Feed on a barn floor is swept up by a flexible edge round the foot of a robot's turning steel drum; four of these parts make the full circle. The drum is a cone that widens downward at 6.5 degrees, and its outside has a radius of 582 mm at 90 mm above the floor. Its steel edge ends at 78 mm. At the 90 mm level M6 screws stand every 15 degrees, with a 25 mm steel strip to clamp under their heads. The edge should run about 5 mm above rough concrete, and must be let down as it wears, from outside. A bumper above reaches 600 mm from the axis, and the foot shouldn't stand out past it. The feed pushes with 800 N in all, wet with silage acid and slurry. Yearly quantity: 800.

It must bend over a bump and still push a heap, so I take 8 mm EPDM sheet. EPDM stands silage acid and weather. Each piece is cut flat as a ring sector, which bends onto the cone without waves.

It spans heights from 5 to 110 mm. The upper part lies under the clamping strip, and 73 mm hang free below the steel edge. The lower outer corner comes to 599.7 mm from the axis, level with the bumper.

A quarter circle per piece keeps the blank small and lets a farmer change one damaged piece alone. Six screws hold it. Their holes are slots 8 mm wide and 16 mm long that run upward from the screws: with the screws loosened, the rubber slides down by 8 mm. About 1 mm stays open between neighbouring pieces.

The model, in FreeCAD:

```python
"""Skirt."""

import math
import FreeCAD as App
import Part
from FreeCAD import Vector

DRUM_LEAN = 6.5  # degrees off upright
DRUM_TOP_R, DRUM_TOP_Z = 535, 503  # the drum's upper edge
SKIRT_T, SKIRT_LOW_Z, SKIRT_TOP_Z = 8, 5, 110
STRIP_COUNT, STRIP_GAP = 4, 0.2  # gap between the clamping strips in degrees; the rubber pieces leave half of it
SKIRT_BOLTS = 24
SKIRT_BOLT_Z = 90
SKIRT_SLOT_W, SKIRT_DROP = 8, 8  # slots let its four segments down as they wear


def polar(r, degrees):
    return r * math.cos(math.radians(degrees)), r * math.sin(math.radians(degrees))


LEAN_COS, LEAN_SIN = polar(1, DRUM_LEAN)


def on_drum(z, out=0):
    """Radius and height of the point that lies so far out from the drum's skin at height z."""
    return DRUM_TOP_R + (DRUM_TOP_Z - z) * LEAN_SIN / LEAN_COS + out * LEAN_COS, z + out * LEAN_SIN


def drum_place(angle, out):
    """On the skirt's bolt circle, with z pointing out of the drum."""
    r, z = on_drum(SKIRT_BOLT_Z, out)
    turn = (
        App.Rotation(Vector(0, 0, 1), angle)
        * App.Rotation(Vector(0, 1, 0), 90 - DRUM_LEAN)
        * App.Rotation(Vector(0, 0, 1), 90)
    )
    return App.Placement(Vector(*polar(r, angle), z), turn)


SKIRT_ANGLES = [(k + 0.5) * 360 / SKIRT_BOLTS for k in range(SKIRT_BOLTS)]
SKIRT_BAND = (SKIRT_LOW_Z, SKIRT_TOP_Z, SKIRT_T, SKIRT_T, 360 / STRIP_COUNT - STRIP_GAP / 2, SKIRT_SLOT_W, SKIRT_DROP)


def band_bolts(arc):
    return [a for a in ((b + 180) % 360 - 180 for b in SKIRT_ANGLES) if abs(a) < arc / 2]


def band_hole(d, stretch):
    r = d / 2
    a, b = Vector(r, 0, 0), Vector(r, stretch, 0)
    c, e = Vector(-r, stretch, 0), Vector(-r, 0, 0)
    return Part.Face(Part.Wire([
        Part.LineSegment(a, b).toShape(),
        Part.Arc(b, Vector(0, stretch + r, 0), c).toShape(),
        Part.LineSegment(c, e).toShape(),
        Part.Arc(e, Vector(0, -r, 0), a).toShape(),
    ]))


def conical_band(low, high, out, t, arc, hole, stretch):
    """Sheet bent onto the drum's cone, with its middle toward +x."""
    corners = [on_drum(low, out), on_drum(high, out), on_drum(high, out - t), on_drum(low, out - t)]
    points = [Vector(*polar(r, -arc / 2), z) for r, z in corners]
    outline = Part.Face(Part.makePolygon(points + points[:1]))
    band = outline.revolve(Vector(0, 0, 0), Vector(0, 0, 1), arc)
    slot = band_hole(hole, stretch).extrude(Vector(0, 0, -2 * t))
    return band.cut([slot.transformed(drum_place(a, out + t / 2).toMatrix()) for a in band_bolts(arc)])


result = conical_band(*SKIRT_BAND)
Part.show(result)
```
